The bed of a floor track has an open middle between two long beams. This part closes it from below and carries the lower run of an energy chain. The datum is the middle of one bed module, 2,111 mm long.

- It lies on four cross ties, each 100 mm wide, at ±264 and ±792 mm along the module.
- The ties have M6 threads 98 mm to each side of the middle. The same screws hold the feet of the trough walls on top.
- The beams' inner faces are 287 mm from the middle.
- At each corner a joint flange starts 228 mm from the middle. Bolt ends stand 38 mm into the module at one end, bolt heads 29 mm at the other.
- It is lowered in from above after the modules are bolted together.
- Chain and cables weigh about 10 kg a metre.
- Coolant drips and chips; 900 a year.

A flat sheet is enough, because the ties support it every 528 mm. I take 2 mm S235, laser cut and powder coated. Over the free 428 mm between ties, the chain's weight bends a strip only 236 mm wide by about 1.3 mm.

The sheet is 568 mm wide, which leaves 3 mm to each beam, and 1 mm shorter than the module, so neighbours do not touch. Each corner is notched to 226 mm from the middle and 38 mm from the module's end. That clears the flanges by 2 mm at the side. The bolt ends reach just as far as the notch, so the fitter lowers the sheet a few millimetres toward the end with the heads, then slides it home.

Eight 7 mm holes sit over the M6 threads. The cut edges are broken by 0.3 mm for the hands and the coating.

The model, in OpenSCAD:

```openscad
// Deck sheet.

$fn = 96;
eps = 0.01;

EDGE_BREAK = 0.3;
RACK_MODULE = 4;
RACK_TEETH = 168;
RACK_PITCH = PI * RACK_MODULE;
BAY = RACK_TEETH * RACK_PITCH;
TROUGH_SCREW_X = 98;
DECK_HALF = 284;
DECK_THICKNESS = 2;
DECK_HOLE_D = 7;

function spaced(count, pitch, middle = 0) =
    [for (k = [0 : count - 1]) middle + (k - (count - 1) / 2) * pitch];

DECK_YS = spaced(4, BAY / 4);
DECK_NOTCH = [58, 38];  // each corner clears a beam flange and its bolts

// A plate about the z axis, with the edges of its two faces chamfered.
module plate(half_x, half_y, thickness, size) {
    hull() {
        translate([-half_x, -half_y, size])
            cube([2 * half_x, 2 * half_y, thickness - 2 * size]);
        translate([size - half_x, size - half_y, 0])
            cube([2 * (half_x - size), 2 * (half_y - size), thickness]);
    }
}

difference() {
    // two crossed plates leave the corner notches free
    union() {
        plate(DECK_HALF, BAY / 2 - DECK_NOTCH[1], DECK_THICKNESS, EDGE_BREAK);
        plate(DECK_HALF - DECK_NOTCH[0], BAY / 2 - 0.5, DECK_THICKNESS, EDGE_BREAK);
    }
    for (x = [-TROUGH_SCREW_X, TROUGH_SCREW_X], y = DECK_YS)
        translate([x, y, -eps])
            cylinder(d = DECK_HOLE_D, h = DECK_THICKNESS + 2 * eps);
}
```
